A small brushless motor needs its rotor shaft, 200,000 a year. It carries everything that spins: 4,840 rpm, 0.076 N·m at peak, both directions, inside a closed can.

Stations from the pinion's outer face:

- 0 to 7 mm: steel pinion, 3.00 mm bore, to be gripped.
- 11.8 to 16.8: ball bearing, 5 mm bore, 5 wide.
- 27.8 to 76.9: iron rotor core, 6.00 mm bore, slid on from the far end. It must stop at 27.8 and be gripped.
- 92.4 to 97.4: a second bearing like the first, pushed lightly toward the pinion by a spring.

The can's end is at 98.3 and a gear plate turns at −0.8. Pinion, core and bearings must run true to one another, since gear noise is heard in the garden.

Every seat must run true with the rest, so the shaft is turned from bright C45 bar, hardened, and then ground all over.

Diameters step up from both ends to one shoulder, so each part slides on from its own side. The pinion's seat is 3.015 mm, a 0.015 mm press. At peak torque it sees 16 × 76 N·mm / (π × 3.015³) = 14 MPa in shear. Both bearing journals are 5.005 mm.

The 6.4 mm stretch between front bearing and core stops both. Pressing a core over 49 mm of tight shaft would need much force and could bend it. The shaft is therefore 5.98 mm behind, where the core slides, and 6.02 mm only on the last 10 mm before the stop.

At the rear the 5.98 mm body ends in a shoulder that locates the second bearing. Small chamfers lead the pressed parts on.

CAD program (build123d, mm):

```python
"""Rotor shaft."""

from build123d import *

PINION_AT = 30.2
PINION_W = 7
BARREL_AT = 3
BARREL_L = 21.8
ADAPTER_AT, ADAPTER_L = BARREL_AT + BARREL_L, 11.5
JOURNAL_TIGHT = 0.005  # k5, under both ball bearings
PLATE_AT = ADAPTER_AT + ADAPTER_L
PLATE_L = 11.2
CAN_AT = PLATE_AT + PLATE_L
CAN_T = 1
ROTOR_BEARING = (5, 16, 5)
POCKET_L = 6.5
SHIELD_AT = 123
WAVE_H = 0.9
STACK_AT = 61
ROTOR_SHAFT_D, PINION_SEAT_D = 5.98, 3.015
CORE_SEAT_D, CORE_SEAT_L, CORE_STOP_D = 6.02, 10, 6.4  # the core slides along the shaft, and is pressed only onto this land
CORE_COLLAR_L = 3
FRONT_BEARING_AT = CAN_AT - POCKET_L + CAN_T
REAR_BEARING_AT = SHIELD_AT + POCKET_L - CAN_T - WAVE_H - ROTOR_BEARING[2]


def section(points, rounds=()):
    """A half section for a revolve about z, from (r, z) corners; rounds lists (corner's index, radius)."""
    with BuildSketch(Plane.XZ) as half:
        with BuildLine():
            Polyline(*points, close=True)
        make_face()
        for index, radius in rounds:
            fillet(half.vertices().sort_by_distance((*points[index], 0))[0], radius)
    return half.sketch


def rotor_shaft_profile(stock=0.0):
    """(r, z) along the rotor shaft from the pinion's end, with grinding stock if asked."""
    seat, journal, stop, land, body = (d / 2 + stock for d in (PINION_SEAT_D, ROTOR_BEARING[0] + JOURNAL_TIGHT, CORE_STOP_D, CORE_SEAT_D, ROTOR_SHAFT_D))
    front, back = FRONT_BEARING_AT + ROTOR_BEARING[2] - PINION_AT, REAR_BEARING_AT - PINION_AT
    core, end = STACK_AT - CORE_COLLAR_L - PINION_AT, back + ROTOR_BEARING[2]
    return [
        (seat - 0.3, 0), (seat, 0.3), (seat, PINION_W), (journal - 0.3, PINION_W), (journal, PINION_W + 0.3), (journal, front), (stop, front),
        (stop, core), (land, core), (land, core + CORE_SEAT_L), (body, core + CORE_SEAT_L + 1),
        (body, back), (journal, back), (journal, end - 0.3), (journal - 0.3, end),
    ]


profile = rotor_shaft_profile()
with BuildPart() as shaft:
    revolve(section([(0, 0), *profile, (0, profile[-1][1])]), Axis.Z)

result = shaft.part
```
